Each end of a warehouse robot needs a soft strip that works a ribbon switch when it touches something. The steel skirt behind it is a bow of about 475 mm radius that turns back into a straight facet at each corner. On it runs a steel rail 16 mm high and 1.5 mm thick, held 2 mm off the skirt by a packing 11 mm high, and on the rail sits the switch, 10 mm high and 3 mm thick. The rail ends part-way along each facet. The body's lower edge is 11 mm above the rail's mid-height, and the strip may stand 18 mm out from the skirt. It must work the switch early, survive daily scrapes, and come off without tools. 600 a year.

Scrapes and a snap-on fit call for rubber, and the curved ends rule out a plain extruded strip, so I press-mould it in EPDM to the shape of the skirt.

It is 22 mm high and stands 16 mm out at the middle of the bow, but only about 9 mm round the corners and along the facets. A wall of 1.8 mm round a hollow keeps it soft. At the back, two lips of 1.8 mm slide into the 2 mm gap behind the rail; each hooks about 2 mm behind the rail's edge. They spring off by hand, and in the same way they spring off the mould's core.

A soft hollow could fold without touching the switch, so a 2.5 mm rib runs along the bow at mid-height, though not round the corners, and ends 1 mm in front of it. One millimetre of push therefore starts to press the ribbon. The ends are closed by the same wall, beyond the rail's ends. With 16 mm at most, this strip signals a touch; it can't absorb the robot's run-out.

The part in CadQuery (millimetres):

```python
"""Bumper. The origin is the robot's centre, at the height of the strip's underside; the rail's mid-height is z = 11, and the strip faces -y."""

import math
import cadquery as cq

BODY_X, BODY_Y, BOW_R = 269, 390, 475
FACET_X, FACET_Y, CORNER_R = 237, 275, 40
BOW_CENTRE = BODY_Y - BOW_R
BUMPER_Y, BUMPER_BOW_R, BUMPER_SIDE, BUMPER_END_Y = 405, 440, 8, 285
BUMPER_H, BUMPER_EDGE_R = 22, 7
BUMPER_WALL, BUMPER_RIB, LIP_ROOM = 1.8, 2.5, 0.3  # hollow, with lips that hook behind a rail, and a rib that works the switch
RAIL_T = 1.5
PACKING_H = 11
PACKING_T = 2
RIBBON_T = 3
RIBBON_GAP = 1
SKIRT_INSET = 1
SKIRT_BOW_X = 220


def sin(angle):
    return math.sin(math.radians(angle))


def cos(angle):
    return math.cos(math.radians(angle))


def tan(angle):
    return math.tan(math.radians(angle))


def bow(x):
    return BOW_CENTRE + math.sqrt(BOW_R**2 - x**2)


def on_bow(point, angle, radius, centre):
    """Where a line from the point, at that angle, meets the bow."""
    x, y = point[0], point[1] - centre
    along = x * cos(angle) + y * sin(angle)
    run = -along + math.copysign(math.sqrt(along**2 - x * x - y * y + radius**2), along)
    return point[0] + run * cos(angle), point[1] + run * sin(angle)


FACET_ANGLE = math.degrees(math.atan2(bow(FACET_X) - FACET_Y, FACET_X - BODY_X))


def outline(quarter, bow_y, inset=0):
    """An outline that is symmetric both ways, from its corners between the y and the x axis: (x, y, corner radius), and the y of its bow's crown."""
    right = [(x, -y) for x, y, _ in quarter] + [(x, y) for x, y, _ in reversed(quarter)]
    left = [(-x, -y) for x, y in right]
    path = cq.Workplane("XY").moveTo(*right[0])
    for point in right[1:]:
        path = path.lineTo(*point)
    path = path.threePointArc((0, bow_y), left[0])
    for point in left[1:]:
        path = path.lineTo(*point)
    path = path.threePointArc((0, -bow_y), right[0]).close()

    face = cq.Face.makeFromWires(path.val())
    for x, y, radius in quarter:
        if radius:
            corners = [v for v in face.Vertices() if math.dist((abs(v.X), abs(v.Y)), (x, y)) < 0.01]
            face = face.fillet2D(radius, corners)
    wire = face.outerWire()
    if inset:
        wire = wire.offset2D(-inset, "arc")[0]
    return cq.Workplane("XY").add(wire).toPending()


def skirt_plan(inset):
    """The body's outline with a short straight between the rolled bow and the bent corner."""
    x, y = SKIRT_BOW_X, bow(SKIRT_BOW_X)
    slope = -x / (y - BOW_CENTRE)
    corner_x = (FACET_Y - y + slope * x - tan(FACET_ANGLE) * BODY_X) / (slope - tan(FACET_ANGLE))
    return outline([(x, y, 0), (corner_x, y + slope * (corner_x - x), CORNER_R), (BODY_X, FACET_Y, CORNER_R)], BODY_Y, inset)


def bumper_body(inset):
    """The front bumper's outer body; with an inset of one wall, the room inside it."""
    centre, side_x = BUMPER_Y - BUMPER_BOW_R, BODY_X + BUMPER_SIDE / sin(FACET_ANGLE)
    corner = on_bow((side_x, FACET_Y), FACET_ANGLE, BUMPER_BOW_R, centre)
    plan = outline(
        [(*corner, CORNER_R + BUMPER_SIDE), (side_x + 40 / tan(180 - FACET_ANGLE), FACET_Y - 40, CORNER_R)],
        BUMPER_Y,
        inset,
    )
    front = (
        cq.Workplane("XY")
        .box(2 * BUMPER_Y, BUMPER_Y, 4 * BUMPER_H, centered=(True, False, True))
        .translate((0, -BUMPER_END_Y - inset - BUMPER_Y, 0))
    )
    return (
        plan.extrude(BUMPER_H - 2 * inset)
        .faces("|Z")
        .edges()
        .fillet(BUMPER_EDGE_R - inset)
        .translate((0, 0, inset))
        .intersect(front)
    )


def bumper_hollow():
    """All that lies inside the bumper's wall, but for its two lips and its rib."""
    lip = (BUMPER_H - PACKING_H) / 2 - LIP_ROOM
    rib_stand_off = PACKING_T + RAIL_T + RIBBON_T + RIBBON_GAP
    rib = (
        cq.Workplane("XY")
        .box(2 * SKIRT_BOW_X, 2 * BUMPER_Y, BUMPER_RIB)
        .translate((0, 0, BUMPER_H / 2))
        .cut(skirt_plan(SKIRT_INSET - rib_stand_off).extrude(BUMPER_H))
    )
    hollow = bumper_body(BUMPER_WALL)
    for z in (0, BUMPER_H - lip):
        hollow = hollow.cut(skirt_plan(SKIRT_INSET - BUMPER_WALL).extrude(lip).translate((0, 0, z)))
    return hollow.cut(rib)


result = (
    bumper_body(0)
    .cut(bumper_hollow())
    .cut(skirt_plan(SKIRT_INSET).extrude(BUMPER_H))
)
```
